Chips and dropped screws must not reach the screw and rails of a linear axis, and this roof stops those that fall from above. Along each side a slot stays open between its lips and the base's walls, 6.5 mm wide seen from above and 20 mm high seen from the side, where screws, flying chips and even a finger can still get in; the machine has to guard these slots. The roof rests at both ends on blocks whose lands are 66 mm above the machine bed, held by M4 button-head screws at 35 mm each side of the centreline and 299.5 mm each way from the middle; the end pieces stand 615 mm apart. A carriage runs beneath it: 70.5 high over the middle 39 mm, then falling at 45 degrees to 58. The carriage's two bars pass outside, with inner faces 56 from the centreline, and a payload plate passes above at 78. It carries no load but its own weight, in a dry hall; 600 are needed a year.

A thin, constant profile 614 mm long suits extrusion in 6063-T6, and it leaves 0.5 mm at each end. I make it 102 mm wide, which leaves 5 mm to each bar, with walls 2 mm thick, 1.9 on the slopes.

The height is tight. The crown lies at 75.5, 2.5 mm under the payload plate, and its underside at 73.5, 3 mm over the carriage in the middle and just under 2 at the edges of its high part. From creases 28 mm out the roof slopes down to the eaves, and lips hang to 62 mm, 4 mm above the carriage's wings.

Two ribs under the slopes give flat feet at 66 mm, where the roof itself is inclined. They also provide the depth for the screws: a 9.5 mm counterbore leaves 2.5 mm of metal under each head and sinks the head about flush. Machining is then only sawing and four holes.

CAD program (CadQuery, mm):

```python
"""Cover."""

import math
import cadquery as cq

CLEARANCE = {3: 3.4, 4: 4.5, 5: 5.5, 6: 6.6}
BASE_L = 615
RELIEF = 1  # the outer flank of each rib leans in so far
TIP_R = 0.5
COVER_W, COVER_T = 102, 2
COVER_GAP = 0.5  # at each end
CROWN_Z = 75.5
CREASE = (28, 73)
EAVES_Z, LIP_Z = 66.5, 62
PAD_Y, PAD_Z = (30, 41), 66  # the ribs that rest on the end blocks
COVER_SCREW_Y, COVER_SCREW_END = 35, 8
COVER_SINK_D, COVER_SINK_Z = 9.5, 68.5
COVER_L = BASE_L - 2 * COVER_GAP
OUTER_R = 2
COVER_SCREWS = [(end * (BASE_L / 2 - COVER_SCREW_END), side * COVER_SCREW_Y) for end in (-1, 1) for side in (-1, 1)]


def corners(body, *places):
    """The lengthwise edges of a symmetric body at these places (y, z) and their mirror images."""
    return body.edges("|X").filter(
        lambda e: any(math.dist((abs(e.Center().y), e.Center().z), place) < 0.01 for place in places)
    )


def roof_z(y):
    """Height of the cover's slope between crease and eaves."""
    return CREASE[1] + (EAVES_Z - CREASE[1]) * (y - CREASE[0]) / (COVER_W / 2 - CREASE[0])


def cover_profile():
    side, lip = COVER_W / 2, COVER_W / 2 - COVER_T
    under = [(lip, roof_z(lip) - COVER_T), (PAD_Y[1], roof_z(PAD_Y[1]) - COVER_T), (PAD_Y[1] - RELIEF, PAD_Z), (PAD_Y[0], PAD_Z), (CREASE[0], CREASE[1] - COVER_T)]
    right = [(side, EAVES_Z), (side, LIP_Z), (lip, LIP_Z), *under]
    left = [(-y, z) for y, z in reversed(right)]
    body = (
        cq.Workplane("YZ", origin=(-COVER_L / 2, 0, 0))
        .moveTo(-CREASE[0], CREASE[1])
        .threePointArc((0, CROWN_Z), CREASE)
        .polyline(right, includeCurrent=True)
        .threePointArc((0, CROWN_Z - COVER_T), left[0])
        .polyline(left[1:], includeCurrent=True)
        .close()
        .extrude(COVER_L)
    )
    body = corners(body, (side, EAVES_Z), under[-1]).fillet(OUTER_R)
    return corners(body, (side, LIP_Z), (lip, LIP_Z), *under[:-1]).fillet(TIP_R)


cover = (
    cover_profile()
    .copyWorkplane(cq.Workplane("XY", origin=(0, 0, CROWN_Z)))
    .pushPoints(COVER_SCREWS)
    .cboreHole(CLEARANCE[4], COVER_SINK_D, CROWN_Z - COVER_SINK_Z, CROWN_Z - PAD_Z)
)

result = cover
```
